Rear plate of a peristaltic pump head. Origin: rotor axis on the plate's inner face, z rearward, y up, mm.

- Rotor: 8 mm shaft in a 19 × 6 bearing at z 2 to 8, running out through the back to the drive, to z 18; a 47 mm disc turns to z 1.5.
- Trough below: reamed 8 mm holes at (±29, −19.5) around M4 through screws. M3 screws from the front reach z 7.6 at (±19.5, −27).
- Lift-out bed, dropped in from above: leg inner faces at x ±34.5, splayed 20° outward from y 3 to −4.5, where they must seat; rebates beside them, 3 deep, 5.5 wide, up to y 20.5.
- Bed's cams: 6 thick, axes (±39, 30.5), 6 mm nose on 8 throw. The right nose locks at 130° and swings 160° down past the inner side; the left mirrors it.
- Mounting face z 10, with 6 mm pins, 3 proud, at (±19.5, 0).

The cams pull up with 100 N, the bearing pushes down with 100 N. Detergent, alcohol. 1,500 yearly.

Pockets, ribs and bosses on one face call for moulding, and PPS with 40 % glass stands the cleaners and stays stiff. The plate is 10 mm thick with a 3 mm skin, cored from inside between ribs that run from the bearing to the loaded points.

The 18.95 mm bearing seat and two 7.97 mm spigots are machined in one set-up, because the spigots line the bearing up through the trough's holes. A 50 mm recess, 2 mm deep, clears the disc by 0.5 mm.

Each cam pocket is open at the top and has a ledge at 45°. The locked nose lies 5° past the ledge's normal, so load holds it shut. At 50 N a cam, the ledge sees 50 / sin 45° = 71 N. Ribs 2.8 mm high guide the bed and flare into its 20° seats.

Two bosses take M3 brass inserts, and 6.2 mm sockets in the back fit the pins.

CAD program (FreeCAD, mm):

```python
"""Rear plate."""

import FreeCAD as App
import Part
from FreeCAD import Vector
from math import atan2, cos, degrees, radians, sin, sqrt, tan

CLEAR = {3: 3.4, 4: 4.5}  # clearance holes
REAR_T = 10
HEAD_W, HEAD_TOP, HEAD_BOTTOM, CROWN_R, SHOULDER_R, HEEL_R, BEVEL = 96, 46, -36.5, 130, 16, 14, (4, 2)
SIDE = HEAD_W / 2
SPLIT = -4.5
WALL, RIB, CORNER_R, DRAFT, PLAY = 3, 2, 0.8, 0.6, 0.2
MOUNTS, TIES, PEGS = ([(-x, y), (x, y)] for x, y in ((29, -19.5), (19.5, -27), (19.5, 0)))
PEG_D = 6
EYE_D = 11
SPIGOT_D, SPIGOT_H, SPIGOT_PLAY, SPIGOT_EDGE = 8, 2, 0.03, 0.4  # the spigots in the trough's reamed holes line the bearing up
DISC_D = 47
RECESS = 2  # the discs run in the plates
MAIN = (8, 19, 6)
MAIN_SEAT = MAIN[1] - 0.05
PIVOT = (39, 30.5)
LEVER_REST = -50
NOSE_D = 6
THROW = 8
LEDGE_ANGLE, POCKET_R = 135, THROW + NOSE_D / 2 + 0.6  # the nose rests 5 degrees past the ledge's normal; ledges and camshafts are greased
LEDGE_X, SILL = 33.3, (26, 24.5)  # the pocket's mouth; its sill falls outward
LEG_X, WEDGE_Y, WEDGE_ANGLE, WEDGE_TIGHT = 34.5, 3, 20, 0.04  # the cams spring the bed's legs onto the wedge seats
GUIDE_TOP = 19.5
GUIDE_T = 2.5
GUIDE_H = 2.8
GUIDE_PLAY = 0.3
PIVOTS = [PIVOT, (-PIVOT[0], PIVOT[1])]
Z = Vector(0, 0, 1)


def post(d, start, end, places=((0, 0),)):
    """Drafted round bosses or core pins, d across at start."""
    height = abs(end - start)
    return [
        Part.makeCone(d / 2, d / 2 - height * tan(radians(DRAFT)), height, Vector(x, y, start), Vector(0, 0, end - start))
        for x, y in places
    ]


def polygon(points):
    corners = [Vector(x, y, 0) for x, y in points]
    return Part.Face(Part.makePolygon(corners + corners[:1]))


def head_outline(inset=0, z=0):
    crown_y = HEAD_TOP - CROWN_R
    shoulder_x, heel_x = SIDE - SHOULDER_R, SIDE - HEEL_R
    shoulder_y = crown_y + sqrt((CROWN_R - SHOULDER_R) ** 2 - shoulder_x**2)
    heel_y = HEAD_BOTTOM + HEEL_R
    turn = degrees(atan2(shoulder_y - crown_y, shoulder_x))
    side, bottom = SIDE - inset, HEAD_BOTTOM + inset

    def arc(r, x, y, start, end):
        return Part.makeCircle(r - inset, Vector(x, y, z), Z, start, end)

    return Part.Wire([
        arc(HEEL_R, heel_x, heel_y, 270, 360),
        Part.makeLine(Vector(side, heel_y, z), Vector(side, shoulder_y, z)),
        arc(SHOULDER_R, shoulder_x, shoulder_y, 0, turn),
        arc(CROWN_R, 0, crown_y, turn, 180 - turn),
        arc(SHOULDER_R, -shoulder_x, shoulder_y, 180 - turn, 180),
        Part.makeLine(Vector(-side, shoulder_y, z), Vector(-side, heel_y, z)),
        arc(HEEL_R, -heel_x, heel_y, 180, 270),
        Part.makeLine(Vector(-heel_x, bottom, z), Vector(heel_x, bottom, z)),
    ])


def cam_pockets(deep):
    """Room for a cam's nose to swing under a slanted ledge, and to rise past it once it is turned away."""
    reach, rim = NOSE_D / 2 + THROW * cos(radians(LEVER_REST + 180 - LEDGE_ANGLE)), SIDE - 2.7
    x, y = PIVOT
    lean = deep * tan(radians(DRAFT))
    within = Part.Face(Part.makePolygon([
        Vector(0, 0, 0), Vector(rim, 0, 0), Vector(rim - lean, 0, deep), Vector(0, 0, deep), Vector(0, 0, 0),
    ])).extrude(Vector(0, HEAD_TOP, 0))
    swing = Part.makeCone(POCKET_R, POCKET_R - lean, deep, Vector(x, y, 0)).common(within)
    ledge = Part.makeBox(5, 20, deep, Vector(reach, -10, 0))  # no draft: the nose bears on its whole width
    ledge.rotate(Vector(0, 0, 0), Z, LEDGE_ANGLE)
    ledge.translate(Vector(x, y, 0))
    mouth = polygon(
        [(LEDGE_X, SILL[0]), (rim - 0.5, SILL[0]), (SIDE, SILL[1]), (SIDE + 1, SILL[1]), (SIDE + 1, HEAD_TOP), (LEDGE_X, HEAD_TOP)]
    ).extrude(Vector(0, 0, deep))
    pocket = swing.cut(ledge).fuse(mouth).removeSplitter()
    return [pocket, pocket.mirror(Vector(0, 0, 0), Vector(1, 0, 0))]


def wedge_x(y):
    """The slanted inner face of the bed's leg at that height."""
    return LEG_X + (WEDGE_Y - y) * tan(radians(WEDGE_ANGLE))


def bed_guides():
    """Ribs that lead the bed's legs down, and flare into their wedge seats"""
    x, foot, knee = LEG_X - GUIDE_PLAY, wedge_x(SPLIT) + WEDGE_TIGHT, WEDGE_Y + (GUIDE_PLAY + WEDGE_TIGHT) / tan(radians(WEDGE_ANGLE))
    right = [(foot, SPLIT), (x, knee), (x, GUIDE_TOP - 2), (x - 1, GUIDE_TOP), (x - GUIDE_T, GUIDE_TOP), (x - GUIDE_T, knee), (foot - GUIDE_T, SPLIT)]
    return [right, [(-u, v) for u, v in right]]


def plate_blank(thick):
    width, drop = BEVEL  # along the outer face, and down the drafted side
    rise, inward = drop * cos(radians(DRAFT)), width + drop * sin(radians(DRAFT))
    lean = (thick - rise) * tan(radians(DRAFT))
    sections = [head_outline(), head_outline(lean, thick - rise), head_outline(lean + inward, thick)]
    return Part.makeLoft(sections, True, True)


def spigot(x, y):
    r = (SPIGOT_D - SPIGOT_PLAY) / 2
    shank = Part.makeCylinder(r, SPIGOT_H - SPIGOT_EDGE, Vector(x, y, SPIGOT_EDGE - SPIGOT_H))
    return shank.fuse(Part.makeCone(r - SPIGOT_EDGE, r, SPIGOT_EDGE, Vector(x, y, -SPIGOT_H)))


def disc(d, place=(0, 0), angle=0):
    """A round boss's outline, with its seam at that angle, inside a rib."""
    circle = Part.Circle(Vector(place[0], place[1], 0), Z, d / 2)
    circle.XAxis = Vector(cos(angle), sin(angle), 0)
    return Part.Face(Part.Wire([circle.toShape()]))


def coring(deep):
    """The hollows between the ribs and bosses."""
    kept = [polygon(points) for points in bed_guides()]
    kept.append(disc(MAIN[1] + 2 * WALL))
    spokes = [
        ((0, 0), to, d)
        for places, d in ((MOUNTS, 12.5), (PEGS, 10), (PIVOTS, 2 * (POCKET_R + 2.5)), (((0, 1), (0, -1)), 0))
        for to in places
    ]
    spokes += [(mount, tie, 9) for mount, tie in zip(MOUNTS, TIES)]
    for (x, y), (u, v), d in spokes:
        angle = atan2(v - y, u - x)
        along, across = (70 * cos(angle), 70 * sin(angle)), (-RIB / 2 * sin(angle), RIB / 2 * cos(angle))
        kept.append(polygon([
            (x - across[0], y - across[1]),
            (x + along[0] - across[0], y + along[1] - across[1]),
            (x + along[0] + across[0], y + along[1] + across[1]),
            (x + across[0], y + across[1]),
        ]))
        if d:
            kept.append(disc(d, (u, v), angle))
    hollows = []
    for sharp in Part.Face(head_outline(WALL)).cut(kept).Faces:
        for shrunk in sharp.OuterWire.makeOffset2D(-CORNER_R).Wires:
            foot = shrunk.makeOffset2D(CORNER_R - 0.005)  # a hair short, so the guides' corners keep an arc to draft from
            top = shrunk.makeOffset2D(CORNER_R - deep * tan(radians(DRAFT)))
            top.translate(Vector(0, 0, deep))
            hollows.append(Part.makeLoft([foot, top], True, True))
    return hollows


def plate(thick):
    """A ribbed shell from its inner face at z = 0, with bearing seat, cam pockets and guides."""
    deep, seat = thick - WALL, RECESS + MAIN[2]
    recess = post(DISC_D + 3, 0, RECESS)[0]
    recess.rotate(Vector(0, 0, 0), Z, 20)  # its seam falls in a hollow, not on a rib
    part = (
        plate_blank(thick)
        .cut(coring(deep))
        .cut(cam_pockets(deep - 0.5))
        .cut(recess)
        .cut(Part.makeCylinder(MAIN_SEAT / 2, seat))  # bearing 698
        .cut(post(MAIN[1] - 3, seat, seat + 0.5))
        .cut(post(EYE_D, thick, seat))
    )
    for points in bed_guides():
        part = part.fuse(polygon(points).extrude(Vector(0, 0, -GUIDE_H)))
    for x, y in MOUNTS:
        part = part.fuse(spigot(x, y))
    return part.cut(post(CLEAR[4] + 0.2, thick, -SPIGOT_H, MOUNTS))


result = (
    plate(REAR_T)
    .cut(post(4, 0, REAR_T - 1.5, TIES))  # for brass inserts
    .cut(post(PEG_D + PLAY, REAR_T, RECESS + WALL, PEGS))  # for the mounting face's pins
    .removeSplitter()
)
Part.show(result)
```
